- Mounts an Android computer on the side of a robot's mast, where it can be replaced in the field.
- Datum: the centre of both hole patterns, on the mast's side, which is 60 mm wide. Four M4 threads there, 24 mm across and 146 mm up, have flanges that stand 1.5 mm proud.
- Computer: 330 g. Its flange is 96 × 132 mm, with M4 holes at 80 × 120 mm. Its screws are driven from outside.
- The screws that hold this part must stay reachable with the computer on.
- Load: the computer's weight, and jolts from door sills of up to five times that.
- Dry room air.
- Needed: 200 yearly.

The computer's holes are 80 mm apart and the mast is only 60 mm wide, so something has to bridge the two. A flat plate is enough: 100 × 160 × 2 mm, laser-cut from 5052 sheet, about 86 g.

The computer's screws go into four M4 clinch nuts, pressed in from the back. At 40 mm from the middle, they hang beside the mast and clear its edge by 6 mm. A technician needs no spanner behind the plate.

Four 4.5 mm holes hold the plate to the mast. They lie 73 mm above and below the middle, beyond the computer's flange at 66 mm, so a button head clears it by about 3 mm.

A 16 N jolt, taken 28 mm out from the mast's screws, bends the full 160 mm height by about 4 MPa. The sheet needs no folded edges and no coating.

The model, in build123d:

```python
"""Computer tray. x runs across the mast's side, y up it and z away from it; z = 0 is the tray's back, 1.5 mm off the mast."""

from functools import cache
from build123d import *

TRAY_W = 100
TRAY_H = 160
TRAY_T = 2
TRAY_PITCH = (24, 146)
COMPUTER_PITCH = (80, 120)
CLEAR = {2.5: 2.9, 3: 3.4, 4: 4.5, 5: 5.5, 6: 6.6, 8: 9}  # ISO 273 medium
CLINCH_HOLE = {3: 4.2, 4: 5.4}
SIDES = (1, -1)


def grid(pitch, x=0, y=0):
    """Four corners of a rectangle."""
    return [(x + i * pitch[0] / 2, y + j * pitch[1] / 2) for i in SIDES for j in SIDES]


def pierce(places, d):
    """Round holes in the sketch that is being drawn."""
    with Locations(*places):
        Circle(d / 2, mode=Mode.SUBTRACT)


def rounded(w, h, r):
    with BuildSketch() as outline:
        RectangleRounded(w, h, r)
    return outline.sketch


def plate(outline, t, *holes):
    """A flat piece with round holes: (places, diameter)."""
    with BuildPart() as piece:
        with BuildSketch():
            add(outline)
            for places, d in holes:
                pierce(places, d)
        extrude(amount=t)
    return piece.part


@cache
def make_computer_tray():
    return plate(rounded(TRAY_W, TRAY_H, 8), TRAY_T, (grid(TRAY_PITCH), CLEAR[4]), (grid(COMPUTER_PITCH), CLINCH_HOLE[4]))


result = make_computer_tray()
```
